In a pipetting head 96 pistons hang by their heads in a carrier. This part closes the carrier from above and links it to the lifting nuts. Datum: the head's centre and the carrier's top face, in mm.

The piston heads stand 0.3 proud of the carrier's top face. Under the pad that face is recessed by 0.7, for the rubber to bulge into, but for 6 mm bosses around the carrier's threads. A rubber pad, 107.4 x 71.4 x 2, lies on the piston heads and must be squeezed by those 0.3, which takes 10 N a piston. The carrier has M3 threads at x 0 and ±36, y ±18, where the pad has 6.4 holes.

Four nuts sit at ±61/±22: body 10 across, reaching down through the carrier, flange on top, M3 screws 9 in front and behind. A 3 mm sensor pin stands upright at 65/47. At the top of the travel two 6 mm pins land at ±31/0.

Walls are at x ±71.5. Claws hang at y ±43 to ±51, within 12 of the middle. Seal drag is 230 N. 150 a year.

The pad has to be squeezed by exactly 0.3 mm, so I let the plate rest metal to metal on the carrier and give it a recess 2 mm deep for the pad. Bosses of 6 mm inside the recess stand around the six screws. They pass through the pad's holes, so tightening the screws cannot crush it further. The pad pushes back with 96 x 10 = 960 N, or 160 N a screw.

The plate is 7 mm thick, which leaves 5 mm over the recess. The drag of 230 N between nuts 122 mm apart bends it with 3,500 N·mm, under 15 MPa at the screw holes.

Its main part ends at y = ±39 and stays clear of the claws. Only two ears at the sides run back to y = 51, and the right one holds the sensor pin in a press fit.

Screw heads are sunk in the top. I mill it from 6061, recess and nut holes in the same set-up, and anodise it.

The model, in FreeCAD:

```python
"""Drive plate. The carrier's top face, on which it rests, lies at z = 49."""

import FreeCAD as App
import Part
from FreeCAD import Vector

BOTH = (-1, 1)
CLEARANCE = {3: 3.4, 4: 4.5, 5: 5.5, 6: 6.6}
CAP_HEAD = {3: 5.5, 4: 7, 5: 8.5, 6: 10}
TIGHT = 0.02
DRIVE_Z = (49, 56)
WALL_Y = 62
PAD = (54, 36)
PAD_T = 2
PUMP_X = 61
PUMP_Y = 22
PUMP_VANE = (65, 47)
PUMP_SCREWS = [Vector(sx * PUMP_X, sy * PUMP_Y, 0) for sx in BOTH for sy in BOTH]


def row(middle, pitch, count):
    return [middle + pitch * (k - (count - 1) / 2) for k in range(count)]


# Where the screws' heads seat
HOLDER_SCREWS = [Vector(x, s * 18, DRIVE_Z[0] + 3.5) for x in row(0, 36, 3) for s in BOTH]
PUMP_NUT_SCREWS = [p + Vector(0, s * 9, DRIVE_Z[1] + 4) for p in PUMP_SCREWS for s in BOTH]


def block(xs, ys, zs, r):
    """A box between limits (one number: that far to both sides), its upright edges rounded to r."""
    (x0, x1), (y0, y1), (z0, z1) = [v if isinstance(v, tuple) else (-v, v) for v in (xs, ys, zs)]
    box = Part.makeBox(x1 - x0, y1 - y0, z1 - z0, Vector(x0, y0, z0))
    return box.makeFillet(r, [e for e in box.Edges if e.BoundBox.ZLength > (z1 - z0) / 2])


def rods(d, zs, places):
    """A cylinder between two heights at each place."""
    return [Part.makeCylinder(d / 2, zs[1] - zs[0], p + Vector(0, 0, zs[0])) for p in places]


plate = block(69, (-39, PUMP_VANE[1] + 4), DRIVE_Z, 3)
plate = plate.cut(block((-58, 58), (39, WALL_Y), DRIVE_Z, 7))

# The pad's pocket leaves a boss around each holder screw
pocket = block(PAD[0], PAD[1], (DRIVE_Z[0], DRIVE_Z[0] + PAD_T), 3.2)
plate = plate.cut(pocket.cut(rods(6, (-3.5, 0), HOLDER_SCREWS)))

plate = plate.cut(rods(10.2, DRIVE_Z, PUMP_SCREWS))
plate = plate.cut(rods(3 - TIGHT, DRIVE_Z, [Vector(*PUMP_VANE, 0)]))

# Clearance holes with their counterbores
plate = plate.cut(rods(CLEARANCE[3], (-8, 0), HOLDER_SCREWS))
plate = plate.cut(rods(CAP_HEAD[3] + 0.5, (0, 3.5), HOLDER_SCREWS))

# Tapped holes, through to so far from the head
plate = plate.cut(rods(3, (-11, 0), PUMP_NUT_SCREWS))

result = plate.removeSplitter()
Part.show(result)
```
